One frame inside an android's skull holds her face drives. Datum: neck pivot; x left, y back, z up, mm.

- Below: link face at z 50, centred on y 52.85, with a 14 bore, four M3 on a 22 circle and a 2 dowel hole 12.5 further back.
- Eyes: fixed 3 shaft along x at y −57, z 70. Its cord drums, radius 5.5, are at x 5.3 and ±9.4.
- Jaw: pivots at x ±45.65, y 8, z 34. Its servo's seat is at x 34.5, shaft at y 53, z 34.
- Six more servos, 23 × 12, screw holes 28 apart, go under the crown (z 175). They work the drums and three mouth cords.
- Cord sheaths end in brass caps 2.5 × 3 that bear on 2.3 mm². Pull: 67 N lasting, 200 N at stall.
- Circuit board: holes 61 × 41, centred on y 44, underside at z 62.
- Skull screws: x ±44, y 1 and 13, z 55 and 102.

Forty a year, indoors.

Seats at many heights and angles have to stay true to one another. Sintered PA12 makes them in one piece without tooling; a bracket assembly would add up its errors between the eyes and the neck.

The frame is a portal. A 4 mm deck sits on the link, two 7 mm cheeks rise to z 120, and a 5 mm shelf joins them. The cheeks also take the skull's screws. The six servos stand side by side at 13 mm pitch in one long window of the shelf. From there a post 6 mm wide runs down between the eyes to the shaft, whose hole is reamed for a press fit.

Cords leave through a comb wall in front of the servos, and those for the eyes enter again at a wall above them. Both walls are 5 mm thick, with stepped seats: 3 mm deep for the cap, then a 1.2 mm hole for the cord alone. The lasting pull presses the step with 67 / 2.3 = 29 MPa. Full stall would make 86 MPa, and sintered PA12 yields at some 45, so the step as drawn doesn't bear it and relies on a limit in the drives. The designer of the servos' control is asked to limit the current of these six, at once and not after a delay, to 40 % of its stall value. A cord then pulls 0.4 × 200 = 80 N at most, still above the lasting 67, and the step bears 80 / 2.3 = 35 MPa. The limit must be set before a servo first pulls on its cord.

A 14 mm hole in the deck passes the wiring.

The model, in build123d:

```python
"""Head frame."""

import math
from collections import namedtuple
from build123d import *

LEFT, RIGHT = 1, -1  # her own left is +x
SIDES = {LEFT: "Left", RIGHT: "Right"}
X, Y, Z = Vector(1, 0, 0), Vector(0, 1, 0), Vector(0, 0, 1)
EYE_Y = -57
EYE_Z = 70
JAW_Y, JAW_Z = 8, 34
Size = namedtuple("Size", "d length output circle count thread pilot bore rated peak grams")
A40 = Size(40, 45, 30, 22, 4, 3, 14, 8, 3.5, 6, 190)
PILOT_H = 3
DOWEL_OUT = 1.5
PLATE = 6.35
Angle = namedtuple("Angle", "width a size_a b size_b dowels_a dowels_b tapped", defaults=((180,), (180,), False))  # each leg's axis from the heel, its flange, and its dowels (180 is toward the heel)
NECK_SPAN = A40.length / 2 + PLATE
GIMBAL_LINK = Angle(32, A40.d / 2 + 4 + PLATE, A40, NECK_SPAN, A40)
HEAD_LINK = Angle(32, 50, A40, NECK_SPAN, A40, (90,), tapped=True)
FACE_BOARD = (70, 50, 61, 41)
SERVO_L = 23
SERVO_MID = -5.5
SERVO_EARS = (-19.5, 8.5)
SERVO_PITCH = 13
SERVO_TOP = 11.5
SPOOL_R = 4.5
SPOOL_T = 2
SPOOL_TOP = 9.5
CORD_Z = {1: SPOOL_TOP - SPOOL_T / 2, -1: SPOOL_TOP + SPOOL_T / 2}  # one cord of a pair winds on the spool, the other on the tension drum above it
EYELET = 1.2
FERRULE_D = 2.5
FERRULE_L = 3
GAP = 0.35
HEAD_DECK, HEAD_HALF, BANK_Z, BANK_Y = 4, 44, 120, -20
TILT_Y = GIMBAL_LINK.a + A40.length
HEAD_BOLTS_Y, FACE_BOARD_AT = TILT_Y + PLATE - HEAD_LINK.b, (0, 44, HEAD_LINK.a + HEAD_DECK + 8)
BANK_SERVOS = [Plane(((k - 2.5) * SERVO_PITCH, BANK_Y + SERVO_MID, BANK_Z), -Y, Z).location for k in range(6)]
JAW_X = 46
JAW_REACH = 45
JAW_SERVO = Plane((JAW_X - SERVO_TOP, JAW_Y + JAW_REACH, JAW_Z), Y, X).location
DRUM_R = 5.5
DRUM_X = {"eye tilt": 5.3, "left lid": 9.4, "right lid": -9.4}
FACE_JOBS = ("right mouth corner", "right lid", "upper lip", "eye tilt", "left lid", "left mouth corner")
COMB_Y = BANK_Y - 21.5
EYE_STOP_Z = 90
STOP_T = 5
LID_X = 11.2
SKULL_SEAM = 7
SKULL_SCREW_Z = (55, 102)
BOND = 0.15
CUT = Mode.SUBTRACT
FAR = 200
CLEARANCE, TAP_DRILL, PITCH = {3: 3.4, 4: 4.5, 5: 5.5, 8: 9}, {3: 2.5, 4: 3.3, 5: 4.2, 8: 6.8}, {2: 0.4, 3: 0.5, 4: 0.7, 5: 0.8, 8: 1.25}
Bore = namedtuple("Bore", "at along d depth kind blind lead", defaults=("plain", False, 0))  # kind: plain, tapped, reamed or sunk
FIT = 0.03  # a reamed hole is so much over the pin that slides or runs in it, and so much under the pin that is pressed in
PIVOT_LIMIT = 0.01  # a pivot hole's tolerance, each way
SINK_D = 18  # ISO 10642 M8


def facing(origin, out):
    return Plane(origin, z_dir=out).location


def rod(start, end, d):
    way = Vector(end) - Vector(start)
    return Solid.make_cylinder(d / 2, way.length, Plane(start, z_dir=way))


def peg(d, z0, z1, x=0, y=0):
    return rod((x, y, z0), (x, y, z1), d)


def block(xs, ys, zs):
    return Solid.make_box(*(abs(b - a) for a, b in (xs, ys, zs)), Plane((min(xs), min(ys), min(zs))))


def profile(outline, x0=-FAR, x1=FAR):
    """A prism along x through an outline of (y, z)."""
    return Solid.extrude(Face(Wire.make_polygon([(x0, y, z) for y, z in outline])), X * (x1 - x0))


def circle_of(diameter, count, first=0.5):
    return [(diameter / 2 * math.cos(a), diameter / 2 * math.sin(a)) for a in (math.tau * (k + first) / count for k in range(count))]


def bolts(size):
    return circle_of(size.circle, size.count)


def dowel(size, angle=0):
    return circle_of(size.circle + 2 * DOWEL_OUT, 1, angle / 360)[0]


def dowel_d(size):
    return size.thread - 1


def corners(wide, high):
    return [(i * wide / 2, j * high / 2) for i in (-1, 1) for j in (-1, 1)]


def board_holes(size):
    return corners(*size[2:])


def first_drill(bore):
    """The drill's size and how deep its full diameter goes."""
    if bore.kind == "tapped":
        return TAP_DRILL[bore.d], bore.depth + 3 * PITCH[bore.d]
    d = round(bore.d - (0.2 if bore.d < 13 else 0.5), 1) if bore.kind == "reamed" else round(bore.d, 2)
    return d, bore.depth + (0.1 if bore.blind else 1)


def drill(bores):
    tools = []
    for bore in bores:
        (d, deep), r = first_drill(bore), bore.d / 2
        mouth = [(SINK_D / 2, 0), (r, SINK_D / 2 - r)] if bore.kind == "sunk" else [(r + bore.lead, 0), (r, bore.lead)] if bore.lead else [(r, 0)]
        floor = [(d / 2, bore.depth), (d / 2, deep), (0, deep + 0.3 * d)] if bore.blind else [(0, bore.depth)]
        tools.append(facing(bore.at, bore.along) * turned([(0, 0), *mouth, (r, bore.depth), *floor]))
    add(tools, mode=CUT)


def turned(outline):
    """A body of revolution about z from an outline of (radius, z)."""
    return Solid.revolve(Face(Wire.make_polygon([(r, 0, z) for r, z in outline])), 360, Axis.Z)


def pivot(at, way, half, d):
    """A pin's hole in a sintered piece, drawn at its lower limit. It is reamed to size, or drilled where no reamer is so small."""
    return Bore(tuple(Vector(at) - way * half), tuple(way), round(d - PIVOT_LIMIT, 2), 2 * half, "reamed" if d > 1.9 else "plain")


def servo_seats(places):
    """A window and two pilot holes for each micro servo."""
    x, y = SERVO_L / 2 + 0.3, SERVO_PITCH / 2 + 0.1
    for at in places:
        add([at * block((SERVO_MID - x, SERVO_MID + x), (-y, y), (-17, 0)), *(at * peg(SMALL_PILOT, -7, 0, ear) for ear in SERVO_EARS)], mode=CUT)


def sheath_seats(mouths, wall):
    """Stepped eyelets in a thin wall: a sheath ends in a ferrule, which bears on the step, and only the cord goes on."""
    r = FERRULE_D / 2 + BOND
    add([at * turned([(0, 0), (r, 0), (r, -FERRULE_L), (EYELET / 2, -FERRULE_L), (EYELET / 2, -wall), (0, -wall)]) for at in mouths], mode=CUT)


def comb_eyelets(job):
    """Where a face servo's cords leave the comb: two that pull against each other, or one that pulls against the skin."""
    x = BANK_SERVOS[FACE_JOBS.index(job)].position.X
    return {way: Vector(x + way * SPOOL_R, COMB_Y, BANK_Z + CORD_Z[way]) for way in (SIDES if job in DRUM_X else [1])}


HEAD_SEATS = ([facing(at, -Y) for job in FACE_JOBS for at in comb_eyelets(job).values()]
              + [Pos(x, EYE_Y + way * DRUM_R, EYE_STOP_Z + STOP_T) for x in DRUM_X.values() for way in SIDES])
HEAD_PIVOTS = [pivot((0, EYE_Y, EYE_Z), X, 3, 3 - FIT)]
SHELL_PILOT = 2.3
SMALL_PILOT = 1.7

floor, top, x = HEAD_LINK.a, HEAD_LINK.a + HEAD_DECK, HEAD_HALF
posts = [(FACE_BOARD_AT[0] + u, FACE_BOARD_AT[1] + v) for u, v in board_holes(FACE_BOARD)]
ears = JAW_X - SERVO_TOP
with BuildPart() as frame:
    add([block((-x, x), (-4, 70), (floor, top)), block((-x, x), (COMB_Y, 18), (BANK_Z - 5, BANK_Z))])
    chamfer(frame.edges().filter_by(Axis.Z).group_by(Axis.Y)[-1], 7)
    add([block((side * (x - 7), side * x), (-4, 18), (floor, BANK_Z)) for side in SIDES])
    add(profile([(BANK_Y - 20, BANK_Z), (BANK_Y - 12, BANK_Z), (BANK_Y - 12, 100), (EYE_Y + 3, EYE_Z - 2), (EYE_Y - 3, EYE_Z + 2)], -3, 3))  # post between the eyes
    add(rod((-3, EYE_Y, EYE_Z), (3, EYE_Y, EYE_Z), 9))
    add(block((ears - 7, ears), (JAW_Y + JAW_REACH - 25, JAW_Y + JAW_REACH + 13), (JAW_Z - 10, floor)))
    add([block((side * (JAW_X - GAP), side * (JAW_X - 12)), (JAW_Y - 6, JAW_Y + 6), (JAW_Z - 5, floor)) for side in SIDES])
    add([peg(7, top, FACE_BOARD_AT[2], *at) for at in posts] + [peg(A40.pilot - 0.3, floor - PILOT_H, floor, 0, HEAD_BOLTS_Y)])
    add(Pos(0, HEAD_BOLTS_Y) * peg(dowel_d(A40) - 0.2, floor - PILOT_H, floor, *dowel(A40, 90)))
    add([block((3 - x, x - 3), (COMB_Y, COMB_Y + STOP_T), (BANK_Z, BANK_Z + CORD_Z[-1] + 3)), block((-14, 14), (EYE_Y - 8, EYE_Y + 13), (EYE_STOP_Z, EYE_STOP_Z + STOP_T))])
    add([block((side * (LID_X + 0.2), side * 14), (EYE_Y - 3, EYE_Y + 3), (EYE_Z + 4, EYE_STOP_Z)) for side in SIDES])  # these keep the lids on their shaft
    sheath_seats(HEAD_SEATS, STOP_T)
    servo_seats([*BANK_SERVOS, JAW_SERVO])
    add([peg(SHELL_PILOT, floor, FACE_BOARD_AT[2], *at) for at in posts] + [peg(CLEARANCE[3], floor, top, u, HEAD_BOLTS_Y + v) for u, v in bolts(A40)], mode=CUT)
    add([rod((-JAW_X, JAW_Y, JAW_Z), (JAW_X, JAW_Y, JAW_Z), SHELL_PILOT), peg(14, floor, top, 0, 9)], mode=CUT)
    drill(HEAD_PIVOTS)
    add([rod((-x, SKULL_SEAM + 6 * way, z), (x, SKULL_SEAM + 6 * way, z), SHELL_PILOT) for way in SIDES for z in SKULL_SCREW_Z], mode=CUT)

result = frame.part
```
